This is the drive-end shield of a servo motor: it bolts the motor to a machine and carries the front bearing. Depths count back from the mounting face, on the shaft's axis. The machine takes an FF215 flange: 192 mm square, spigot 180 j6 by 4 high, four M12 bolts on a 215 circle. A 50 x 80 x 8 shaft seal lies from 1 to 9, and a 6208 bearing (80 x 18), fixed endways, from 12 to 30. The stator's cross (191 across, arms 130) is at 36; its round end, 185 g6, enters by 2. Four M8 tie screws come in at (-88, 47) and every 90 degrees on, and an 8 mm spring pin 11 deep at (88, 47). End turns reach forward to 14 between radii 64 and 86. The rotor turns round the bearing hub, and reaches forward to 26 between radii 46.5 and 59.4. The bearing takes 3.0 kN, the flange 80 Nm. Runs 60 K warm, in coolant splash; 5,000 a year.

At 5,000 a year a die pays, and A380 fills thin walls: 4.5 mm at the end, 3 to 5 mm at the sides, with eight ribs about 4 mm thick from the bearing hub to the end wall. The load on the 15 mm of seat that its grooves leave is small, 3.0 kN / (80 x 15 mm) = 2.5 MPa; alignment matters more. So the stator's register is turned first, and then face, spigot and bearing seat in one clamping on it.

The seat is N7, drawn 0.016 tight. At 60 K the aluminium outgrows the steel ring by about 0.045 mm, so a groove in the seat takes an O-ring that keeps the ring from creeping. A shoulder at 30 and a groove with a 15 degree flank for a bevelled circlip hold the bearing without end play. The corners behind the flange are cored on both sides of each bolt, and each bolt has a milled 20.5 mm seat for its washer.

CAD program (CadQuery, mm):

```python
"""Front shield."""

import math
import cadquery as cq

STOCK = 0.5  # machining stock on die castings
DRAFT_OUT, DRAFT_IN, DRAFT_PIN = 1, 2, 3  # outer walls, pockets, short cores and ribs
NOSE_R = 0.4  # the turning tool's nose, in inside corners
WALL, SIDE, FLANK = 4.5, 4, 3.5  # the shields' end walls, their sides and the lobes' flanks
HALF = 96  # half the flange, and the height of the axis
LOBE, EAR_R, NOTCH_R = 65.5, 10, 10  # the cross: half a lobe's width, its rounded ears, the notches for the mounting screws
SEAM_BREAK = 0.6  # chamfer on each shield where it meets the stack
TIE = (-88, 47)  # a tie screw; the four stand like a pinwheel
TIE_D = 8
TIE_THREAD = 21
REGISTER_D, REGISTER_PLAY, REGISTER_DEPTH = 185, 0.03, 2.5  # the stack's round ends centre both shields, H7 on g6
PIN = (88, 47)  # a spring pin bears on the bare edge of every cross-shaped sheet and in both shields: it earths the stack and clocks the shields
PIN_D = 8
PIN_DEPTH = 13
EAR_BOSS = 7.5
FLANGE_T, FLANGE_CORNER_D, FLANGE_CORNER_R = 12, 240, 5
BOLT_CIRCLE, BOLT_HOLE, BOLT_CHAMFER = 215, 14, 0.5
BOLT_SEAT_D, BOLT_SEAT_DEPTH = 20.5, 0.3  # for an ISO 7092 washer: an M12 at 70 N m presses it with 200 MPa
FLANGE_POCKET = (87, 69)
SPIGOT_D, SPIGOT_H = 180, 4  # j6
RECESS_D, RECESS_AT = 169, 4
LEDGE_D, LEDGE_H = 163, 1  # the step round the recess's floor
HUB_D, HUB_AT, HUB_END_AT = 90, 1, 32.5
FRONT_BEARING = (40, 80, 18)  # 6208: bore, outside, width
FRONT_BEARING_AT, FRONT_LIP_D, FRONT_SEAT_GRIP = 12, 73, 0.016  # N7
FRONT_SHOULDER_AT = FRONT_BEARING_AT + FRONT_BEARING[2]
FRONT_CREEP_D, FRONT_CREEP_AT = 83.2, FRONT_BEARING_AT + FRONT_BEARING[2] / 2  # an O-ring keeps the ring from creeping round when the seat is warm
BORE_CLIP_T = 2.5
BORE_CLIP_BEVEL = 15
BEVEL_FROM_D, BORE_CLIP_GROOVE, BORE_CLIP_RELIEF = 79, 85, 0.35  # the circlip has the travel to take up 0.2 each way
RIBS, RIB_T = 8, 4
STACK_AT = 36
CREEP_GROOVE_W = 2.65
PITCH = {2: 0.4, 2.5: 0.45, 3: 0.5, 4: 0.7, 5: 0.8, 8: 1.25, 12: 1.75}  # ISO metric coarse


def tan(degrees):
    return math.tan(math.radians(degrees))


def turned(point, degrees):
    c, s = math.cos(math.radians(degrees)), math.sin(math.radians(degrees))
    return (point[0] * c - point[1] * s, point[0] * s + point[1] * c)


def pinwheel(point, count=4):
    return [turned(point, 360 * k / count) for k in range(count)]


def outline(corners):
    """Arcs (x, y, radius, from, to) round corners (x, y) or (x, y, radius); a right-hand turn has a negative radius."""
    arcs = []
    for before, (x, y, *radius), after in zip(corners[-1:] + corners[:-1], corners, corners[1:] + corners[:1]):
        way = math.atan2(y - before[1], x - before[0])
        turn = math.remainder(math.atan2(after[1] - y, after[0] - x) - way, 2 * math.pi)
        r = math.copysign(radius[0], turn) if radius else 0
        back = r * math.tan(turn / 2)
        centre = (x - back * math.cos(way) - r * math.sin(way), y - back * math.sin(way) + r * math.cos(way))
        start = math.degrees(way) - 90
        arcs.append((*centre, r, start, start + math.degrees(turn)))
    return arcs


def on(arc, degrees, inset=0.0):
    """A point of an arc, or of the same arc in an outline that is inset."""
    x, y, r = arc[:3]
    a = math.radians(degrees)
    return (x + (r - inset) * math.cos(a), y + (r - inset) * math.sin(a))


def drawn(workplane, arcs, inset=0.0):
    """The closed wire of an outline's arcs and the lines between them."""
    at = on(arcs[0], arcs[0][3], inset)
    workplane = workplane.moveTo(*at)
    for arc in arcs:
        first, middle, last = [on(arc, a, inset) for a in (arc[3], (arc[3] + arc[4]) / 2, arc[4])]
        if math.dist(at, first) > 1e-6:
            workplane = workplane.lineTo(*first)
        if arc[2]:
            workplane = workplane.threePointArc(middle, last)
        at = last
    return workplane.close()


def lathed(corners):
    """The solid that a half section of corners (r, z) or (r, z, radius) sweeps about z."""
    return drawn(cq.Workplane("XZ"), outline(corners)).revolve(360, (0, 0), (0, 1))


def drafted(arcs, start, end, angle, tip_r=0):
    """A prism of a smooth outline from z = start to end, narrowing by the draft angle; tip_r rounds its far edges."""
    height = abs(end - start)
    inset = height * tan(angle)
    faces = [
        cq.Face.makeFromWires(drawn(cq.Workplane(), arcs).val()),
        cq.Face.makeFromWires(drawn(cq.Workplane(origin=(0, 0, height)), arcs, inset).val()),
    ]
    for arc, after in zip(arcs, arcs[1:] + arcs[:1]):
        # A cone at each corner, a plane between two corners
        x, y, r, a, b = arc
        cone = cq.Solid.makeCone(abs(r), abs(r - inset), height, angleDegrees=abs(b - a)).faces("%CONE")
        faces.append(cone.moved(cq.Location((x, y, 0), (0, 0, 1), a if r > 0 else b + 180)))
        foot = [on(arc, b), on(after, after[3])]
        tip = [on(after, after[3], inset), on(arc, b, inset)]
        if math.dist(*foot) > 1e-6:
            points = [(*p, 0) for p in foot] + [(*p, height) for p in tip]
            faces.append(cq.Face.makeFromWires(cq.Wire.makePolygon(points, close=True)))
    prism = cq.Workplane(obj=cq.Solid.makeSolid(cq.Shell.makeShell(faces)))
    if tip_r:
        prism = prism.faces(">Z").edges().fillet(tip_r)
    if end < start:
        prism = prism.mirror("XY")
    return prism.translate((0, 0, start))


def post(d, start, end, angle=DRAFT_PIN):
    """A round boss or core pin, d across at z = end and wider towards start."""
    return lathed([(0, start), (d / 2 + abs(end - start) * tan(angle), start), (d / 2, end), (0, end)])


def placed(tool, points):
    """Copies of a tool at points (x, y)."""
    return cq.Workplane().pushPoints(points).eachpoint(lambda loc: tool.val().moved(loc), True)


def drill_depth(d, thread):
    return thread + 3 * PITCH[d]


def tapped(d, thread):
    """A blind tapped hole, from z = 0 downward."""
    core, deep = (d - PITCH[d]) / 2, drill_depth(d, thread)
    return lathed([(0, 1), (d / 2, 1), (d / 2, -thread), (core, -thread), (core, -deep), (0, -deep - core / tan(70))])


def cross(inset=0.0):
    """Corners of the body's outline."""
    half, lobe = HALF - inset, LOBE - inset
    quarter = [(half, lobe, EAR_R - inset), (lobe, lobe, NOTCH_R + inset), (lobe, half, EAR_R - inset)]
    return [(*turned(c, 90 * k), c[2]) for k in range(4) for c in quarter]


def flange():
    """Outline of the flange: a square with its corners turned to a circle."""
    r, big = FLANGE_CORNER_R, FLANGE_CORNER_D / 2
    far = HALF - r
    near = math.sqrt((big - r) ** 2 - far ** 2)
    tilt = math.degrees(math.atan2(near, far))
    quarter = [(far, near, r, 0, tilt), (0, 0, big, tilt, 90 - tilt), (near, far, r, 90 - tilt, 90)]
    return [(*turned(c, 90 * k), c[2], c[3] + 90 * k, c[4] + 90 * k) for k in range(4) for c in quarter]


def shield_room():
    """The room inside a shield at its open face: the cross, less a boss in each ear that is drilled."""
    half, lobe = HALF - SIDE, LOBE - FLANK
    near, far, bulge = PIN[1] - EAR_BOSS, PIN[1] + EAR_BOSS, PIN[0] - EAR_BOSS
    plain = [(half, lobe, EAR_R - SIDE)]
    bossed = [(half, near, 3), (bulge, near, 7), (bulge, far, 7), (half, far, 3), (half, lobe, 4)]
    tie_ear = [(y, x, r) for x, y, r in reversed(bossed)]
    quarters = [[*ear, (lobe, lobe, NOTCH_R + FLANK), *tie_ear] for ear in (bossed, plain, plain, plain)]
    return outline([(*turned(c, 90 * k), c[2]) for k, quarter in enumerate(quarters) for c in quarter])


def register_bore():
    """Half section of the register, in depths below a shield's face on the stack. It is cut in the walls' lands."""
    r = (REGISTER_D + REGISTER_PLAY) / 2
    return [(r + 0.6, -0.3), (r, 0.3), (r, REGISTER_DEPTH), (r - 5, REGISTER_DEPTH)]


def register():
    bore = register_bore()
    return lathed([(0, bore[0][1]), *bore, (0, REGISTER_DEPTH)])


def seam_break(face_z, parting_z):
    """The chamfer round a shield's face on the stack, as a frame to take off."""
    way = 1 if face_z > parting_z else -1
    inset = (abs(face_z - parting_z) - SEAM_BREAK) * tan(DRAFT_OUT)
    start = face_z - way * (SEAM_BREAK + 0.5)
    frame = cq.Workplane().box(200, 200, 3).translate((0, 0, start + way * 1.5))
    return frame.cut(drafted(outline(cross(inset - 0.5)), start, start + way * 3, 45))


BOLTS = pinwheel(turned((BOLT_CIRCLE / 2, 0), 45))


def front_shield_casting():
    floor = RECESS_AT + WALL
    seat, hub = FRONT_BEARING[1] / 2 - STOCK, HUB_D / 2
    casting = (
        drafted(flange(), FLANGE_T, -STOCK, DRAFT_OUT)
        .union(drafted(outline(cross()), FLANGE_T, STACK_AT + STOCK, DRAFT_OUT))
        .union(post(SPIGOT_D + 2 * STOCK, 0, -SPIGOT_H - STOCK))
    )
    # The recess between spigot and hub
    ledge = [(RECESS_D / 2 - 0.7, RECESS_AT - LEDGE_H, 1.5), (LEDGE_D / 2, RECESS_AT - LEDGE_H), (LEDGE_D / 2 - LEDGE_H / 2, RECESS_AT)]
    casting = casting.cut(lathed([(0, -6), (RECESS_D / 2 + 0.2, -6), *ledge, (hub + 1.5, RECESS_AT, 2), (hub, HUB_AT - STOCK), (0, HUB_AT - STOCK)]))
    # Room for the end turns, bearing hub and ribs
    dish = lathed([(0, -1), (RECESS_D / 2 + WALL + 4, -1), (RECESS_D / 2 + WALL - 1, floor, 2), (0, floor)])
    casting = casting.cut(drafted(shield_room(), STACK_AT + STOCK, WALL, DRAFT_IN, 1.2).cut(dish))
    casting = casting.union(lathed([(0, floor - 1), (hub + 4, floor - 1), (hub + 4, floor), (hub + 0.8, floor, 2), (hub, HUB_END_AT, 1), (0, HUB_END_AT)]))
    rib = (
        cq.Workplane(origin=(0, 0, floor - 1))
        .center((hub - 2 + 62) / 2, 0)
        .rect(62 - (hub - 2), RIB_T + 1)
        .extrude(25 - (floor - 1), taper=DRAFT_PIN)
        .intersect(lathed([(0, floor - 1), (61, floor - 1), (hub - 1, 25), (0, 25)]))
    )
    for k in range(RIBS):
        casting = casting.union(rib.rotate((0, 0, 0), (0, 0, 1), 360 * k / RIBS))
    # Cored: the bearing bore, the mounting holes and a lead in each boss
    casting = casting.cut(lathed([(0, 0), (seat, 0), (seat - 0.7, FRONT_SHOULDER_AT - STOCK, 1), (FRONT_LIP_D / 2 - STOCK, FRONT_SHOULDER_AT - STOCK), (FRONT_LIP_D / 2 - STOCK - 0.2, HUB_END_AT + 1), (0, HUB_END_AT + 1)]))
    casting = casting.cut(placed(post(BOLT_HOLE - 0.5, FLANGE_T + 1, -1, -DRAFT_IN), BOLTS))
    casting = casting.cut(placed(post(4.5, STACK_AT + 1, WALL + 2, DRAFT_IN), [*pinwheel(TIE), PIN]))
    # The flange's corners are cored from behind on both sides of each hole
    return casting.cut(placed(post(5.2, FLANGE_T + 1, WALL), [*pinwheel(FLANGE_POCKET), *pinwheel(FLANGE_POCKET[::-1])]))


def bevel_at(d):
    """The station of the circlip's bevel, and of its groove's flank, at a diameter."""
    return FRONT_BEARING_AT - BORE_CLIP_T + (d - BEVEL_FROM_D) / 2 * tan(BORE_CLIP_BEVEL)


def front_bore():
    """Half section of the seal and bearing bore, without grooves."""
    seat = (FRONT_BEARING[1] - FRONT_SEAT_GRIP) / 2
    return [(seat + 0.3, HUB_AT), (seat, HUB_AT + 0.8), (seat, FRONT_SHOULDER_AT, NOSE_R), (FRONT_LIP_D / 2, FRONT_SHOULDER_AT), (FRONT_LIP_D / 2, HUB_END_AT + 1)]


def clip_groove():
    back = FRONT_BEARING_AT + BORE_CLIP_RELIEF
    return [*[(d / 2, bevel_at(d)) for d in (BEVEL_FROM_D, BORE_CLIP_GROOVE)], (BORE_CLIP_GROOVE / 2, back), (BEVEL_FROM_D / 2, back)]


def spigot_profile():
    r = SPIGOT_D / 2
    return [(RECESS_D / 2 - 2, -SPIGOT_H), (r - 0.8, -SPIGOT_H), (r, 0.8 - SPIGOT_H), (r, 0, NOSE_R), (FLANGE_CORNER_D / 2 + 2, 0)]


def pin_hole():
    r = PIN_D / 2
    return lathed([(0, 1), (r + 0.4, 1), (r + 0.4, 0), (r, -0.4), (r, -PIN_DEPTH), (0, -PIN_DEPTH - r / tan(70))])


def ring(bore, outside, start, end):
    return lathed([(bore / 2, start), (outside / 2, start), (outside / 2, end), (bore / 2, end)])


shield = front_shield_casting()
# Turned first: the face on the stack and the register
shield = shield.cut(cq.Workplane().box(220, 220, 10, centered=(True, True, False)).translate((0, 0, STACK_AT)))
shield = shield.cut(register().mirror("XY").translate((0, 0, STACK_AT)))
# Turned on the register, in one clamping: face, spigot, hub and bore
face = spigot_profile()
shield = shield.cut(lathed([*face, (face[-1][0], -6), (face[0][0], -6)]))
shield = shield.cut(lathed([(0, -1), (HUB_D / 2 + 3, -1), (HUB_D / 2 + 3, HUB_AT), *front_bore(), (0, HUB_END_AT + 1)]))
shield = shield.cut(lathed(clip_groove()))
shield = shield.cut(ring(FRONT_LIP_D, FRONT_CREEP_D, FRONT_CREEP_AT - CREEP_GROOVE_W / 2, FRONT_CREEP_AT + CREEP_GROOVE_W / 2))
# Milled: the seam, the mounting holes with their chamfers and seats, and the holes in the rim
shield = shield.cut(seam_break(STACK_AT, FLANGE_T))
r, seat, floor = BOLT_HOLE / 2, BOLT_SEAT_D / 2, FLANGE_T - BOLT_SEAT_DEPTH
bolt_hole = lathed([(0, 0), (r + BOLT_CHAMFER, 0), (r, BOLT_CHAMFER), (r, floor), (seat, floor), (seat, FLANGE_T + 1), (0, FLANGE_T + 1)])
shield = shield.cut(placed(bolt_hole, BOLTS))
shield = shield.cut(placed(tapped(TIE_D, TIE_THREAD).translate((0, 0, STACK_AT)), pinwheel(TIE)))
shield = shield.cut(pin_hole().translate((*PIN, STACK_AT)))

result = shield
```
